Behind this hatch lies the battery of an indoor delivery robot. The hatch closes the opening through which the pack is changed, and is also the main air inlet.

Requirements, from the robot's vertical axis and the floor:

- It fills an opening in a round white skirt (outer radius 223 mm, 3 mm thick), 35 degrees to each side of the rear centreline and from 137 to 204 mm up. It lies flush, with an even seam.
- Brackets behind both ends have pilot holes for 2.9 mm screws, 32 degrees from the centreline, 156 and 190 mm up. Each bracket reaches inward to 30 degrees.
- 30 m³/h of air passes through.
- Nothing thicker than 5 mm may get in.
- It comes off with a screwdriver, without moving the skirt.
- 60 a year.

The hatch curves one way only, so a flat blank can be laser-cut with all its openings and then bent hot over a form. It is 3 mm white ABS, to match the skirt's thickness and colour.

It is 65.8 mm high, which leaves a 0.6 mm seam above and below. At each end 0.15 degrees leaves nearly the same.

Air sets the pattern. Eight columns of nine slots, each 21 x 3 mm, open 72 x 61 mm² = 44 cm². At 30 m³/h the air moves at 1.9 m/s. The slots are 3 mm high with 3 mm between them, so a thicker object stays out. The outer columns end about 27 degrees from the centreline, clear of the brackets that would block them.

Four 3.4 mm holes take the screws. Near each end there is also an upright slot of 18 x 4 mm, with the bracket close behind it.

The model, in CadQuery:

```python
"""Battery hatch. The vented battery hatch."""

import math
import cadquery as cq

RADIUS = 223
WALL = 3
SEAM = 0.6
HATCH_Z, HATCH_H, HATCH_ANGLE, HATCH_SCREW_ANGLE, HATCH_SCREW_Z = 137, 67, 35, 32, (156, 190)
CLEAR = {2.2: 2.6, 2.9: 3.4, 3: 3.4, 3.5: 4.2, 4: 4.5, 5: 5.5, 6: 6.6}


def polar(radius, angle):
    """A point of the plan, at an angle from the front toward +x."""
    return radius * math.sin(math.radians(angle)), -radius * math.cos(math.radians(angle))


def facing(angle, z):
    """The plane that touches the round body at that angle, z outward and y up."""
    return cq.Plane(origin=(*polar(RADIUS, angle), z), xDir=(*polar(1, angle + 90), 0), normal=(*polar(1, angle), 0))


def hatch_screws():
    return [facing(180 + way * HATCH_SCREW_ANGLE, z) for way in (-1, 1) for z in HATCH_SCREW_Z]


start, end = 180 - (HATCH_ANGLE - 0.15), 180 + (HATCH_ANGLE - 0.15)
hatch = (
    cq.Workplane("XY", origin=(0, 0, HATCH_Z + SEAM))
    .moveTo(*polar(RADIUS, start))
    .threePointArc(polar(RADIUS, 180), polar(RADIUS, end))
    .lineTo(*polar(RADIUS - WALL, end))
    .threePointArc(polar(RADIUS - WALL, 180), polar(RADIUS - WALL, start))
    .close()
    .extrude(HATCH_H - 2 * SEAM)
)

for angle in (-24.5, -17.5, -10.5, -3.5, 3.5, 10.5, 17.5, 24.5):
    vents = cq.Workplane(facing(180 + angle, HATCH_Z + HATCH_H / 2)).rarray(1, 6, 1, 9).slot2D(21, 3).extrude(-10)
    hatch = hatch.cut(vents)

for plane in hatch_screws():
    hatch = hatch.cut(cq.Workplane(plane).circle(CLEAR[2.9] / 2).extrude(5, both=True))

for way in (-1, 1):
    plane = facing(180 + way * (HATCH_ANGLE - 1.4), sum(HATCH_SCREW_Z) / 2)
    hatch = hatch.cut(cq.Workplane(plane).slot2D(18, 4, 90).extrude(-10))

result = hatch
```
